When the power fails, a fitter pushes a 3 mm rod into the back of a valve's solenoid. Between that rod and the armature sits this pin, which must keep the oil in. Datum: the floor of a pocket in the solenoid's cap, positive toward the armature.

- Pocket: 8 mm across, 10 mm deep. Behind the floor a 4 mm bore runs 9.9 mm to the open air; its inner mouth tapers from 5 mm over 1.2 mm.
- Armature: rear face at 12 mm at rest; the pin is its rear stop, within 0.05, and pushes it 0.8 mm.
- Return spring: 7.4 mm outside, 5.8 inside, far end at 7.5 mm, fitted length 6 mm.
- A bush with a 4.3 mm bore surrounds the pin from 7.5 to 11 mm.
- Oil in the pocket, at the pressure of the valve's lower port (whichever has less), up to 315 bar; it must not drive the pin out.
- The pin's end must stay inside the bore.
- Water may enter from behind. 2,000 a year.

Oil pressure is the main load: 315 bar on the 4 mm bore is 396 N, pushing the pin outward. A collar, 7.5 mm across and 1.5 thick, rests on the pocket's floor and takes it at about 22 MPa of shear, spring included. Its other face seats the spring at the 6 mm asked for.

The fitter pushes against the same oil, 1.26 N for each bar, and against the spring. At 315 bar that is over 400 N, too much for a hand on a 3 mm rod, so the override works only while the lower port is near tank pressure.

Forward of the floor the pin is 12 mm long, which sets the armature's rest position. Behind it are 6.5 mm, so the end lies 3.4 mm inside the bore, where a rod finds it and a knock doesn't.

The shank is 3.95 mm. Its seal groove runs from -5.2 to -2.4 with a 2.5 mm root, and takes an O-ring with a backup ring on the outer side. Pushed in by 0.8 mm, the groove ends at -1.6, still short of the tapered mouth.

Its end meets water, so it is stainless 303, turned in one piece, with both ends chamfered 0.3 mm.

CAD program (build123d, mm):

```python
"""Override pin. Its inner end is the armature's rear stop. Only the lower port's pressure reaches it."""

from build123d import *

RUN = 0.05  # the pin's clearance in its bore, on the diameter
EDGE = 0.3  # broken edges
OVERRIDE_RING = (2.5, 1)
SQUEEZE = 0.2
BULGE = 0.6
BACKUP_T = 1.2
OVERRIDE_D = 4
POCKET_DEPTH = 10
REAR_GAP = 2
OVERRIDE_L, OVERRIDE_COLLAR_D, OVERRIDE_COLLAR_T, OVERRIDE_GROOVE_AT = 6.5, 7.5, 1.5, -5.2
UP = (Align.CENTER, Align.CENTER, Align.MIN)


def rod(d, z0, z1, mode=Mode.ADD):
    with Locations((0, 0, z0)):
        Cylinder(d / 2, z1 - z0, align=UP, mode=mode)


def turned(*corners, mode=Mode.ADD):
    """Revolves a half section, given as (diameter, z)."""
    with BuildSketch(Plane.XZ) as half:
        with BuildLine():
            Polyline([(d / 2, z) for d, z in corners], close=True)
        make_face()
    revolve(half.sketch, Axis.Z, mode=mode)


def groove(d, root, z, width):
    turned((root, z), (d + 1, z), (d + 1, z + width), (root, z + width), mode=Mode.SUBTRACT)


def rim(part, d, z):
    return part.edges().filter_by(GeomType.CIRCLE).filter_by(lambda e: abs(2 * e.radius - d) < 1e-3 and abs(e.arc_center - Vector(0, 0, z)) < 1e-3)


def bevel(part, d, z, across=EDGE, along=None):
    """Chamfers the round edge of diameter d at z."""
    edge = rim(part, d, z)[0]
    face = next(f for f in part.faces().filter_by(Plane.XY) if edge in f.edges())
    chamfer(edge, across, along or across, reference=face)


def seal_root(d, ring):
    return max(round(d - 2 * ring[1] * (1 - SQUEEZE), 1), ring[0])


def seal_groove(d, ring, z, backups):
    """Land, root, start and width of the groove for an O-ring and its backup rings."""
    return d, seal_root(d, ring), z, ring[1] + BULGE + backups * BACKUP_T


OVERRIDE_GROOVE = seal_groove(OVERRIDE_D, OVERRIDE_RING, OVERRIDE_GROOVE_AT, 1)

d, end = OVERRIDE_D - RUN, POCKET_DEPTH + REAR_GAP
with BuildPart() as p:
    rod(d, -OVERRIDE_L, end)
    rod(OVERRIDE_COLLAR_D, 0, OVERRIDE_COLLAR_T)
    groove(*OVERRIDE_GROOVE)
    for z in (-OVERRIDE_L, end):
        bevel(p, d, z)

result = p.part
```
